Upper bearing of an upright steering column, which also carries the column's angle sensor. Heights are from the top face of the steel plate on which it stands.

- Plate: 6 mm thick, with a 26 mm bore and two M4 threads 32 mm apart, either side of the column.
- Column journal: 19.92 mm, from 10 mm below to 18 mm above the face.
- Above the journal a 16 mm magnet holder turns with the column. Its top is at 28 mm.
- Sensor: 44 mm across, held by two M4 screws 32 mm apart. It must sit 2 mm above the magnet and centred on it.
- A jig hole and the motor leave a radius of 27 mm free.
- Load: 850 N sideways. Movement: 80° at 50°/s, without grease.
- Three a year.

Slow movement without grease suits acetal. The journal has 24 mm of bore to run in, so 850 N gives only 1.8 MPa, and a ball bearing would add nothing.

The piece is one turned body. A 25.9 mm spigot fills the plate's full 6 mm depth and centres it. Above the plate it is 44 mm across, like the sensor, which stays inside the free radius.

Its height of 30 mm sets the sensor's 2 mm gap over the magnet. Acetal doesn't disturb the magnet's field either.

The 20 mm bore runs right through, leaving 0.08 mm of play on the journal and 2 mm round the magnet holder. Spigot and bore are turned in one set-up, so the column runs true to the plate.

Two 4.5 mm holes let the sensor's own M4 screws pass into the plate and hold both pieces.

The model, in build123d:

```python
"""Column bearing."""

from build123d import *

BASE = (Align.CENTER, Align.CENTER, Align.MIN)
CLEAR = {3: 3.4, 4: 4.5, 5: 5.5, 6: 6.6, 8: 9, 10: 10.5}  # clearance holes
EDGE = 0.5  # lead-in chamfer
JOURNAL_D = 20
MOTOR_PLATE_T = 6
CAP_D = 44
CAP_H = 30
CAP_SPIGOT = 26
CAP_SCREW_X = 16


def half_section(points):
    """A closed outline of (radius, z), to be revolved about z."""
    with BuildSketch(Plane.XZ) as section:
        Polygon(*points, align=None)
    return section.sketch


def bore_line(d, start, end):
    """A through bore with a lead-in at each end."""
    return [(d / 2 + EDGE, start), (d / 2, start + EDGE), (d / 2, end - EDGE), (d / 2 + EDGE, end)]


def round_line(d, start, end):
    return [(d / 2 - EDGE, start), (d / 2, start + EDGE), (d / 2, end - EDGE), (d / 2 - EDGE, end)]


def solid_of(outside, inside=None):
    """The section between a turned piece's outer and inner line, both with z rising."""
    return half_section(outside + (inside or [(0, outside[0][1]), (0, outside[-1][1])])[::-1])


CAP_LINES = (
    [(CAP_SPIGOT / 2 - 0.55, -MOTOR_PLATE_T), (CAP_SPIGOT / 2 - 0.05, EDGE - MOTOR_PLATE_T), (CAP_SPIGOT / 2 - 0.05, 0), *round_line(CAP_D, 0, CAP_H)],
    bore_line(JOURNAL_D, -MOTOR_PLATE_T, CAP_H),
)

with BuildPart() as cap:
    revolve(solid_of(*CAP_LINES), Axis.Z)
    with GridLocations(2 * CAP_SCREW_X, 0, 2, 1):
        Cylinder(CLEAR[4] / 2, CAP_H, align=BASE, mode=Mode.SUBTRACT)

result = cap.part
```
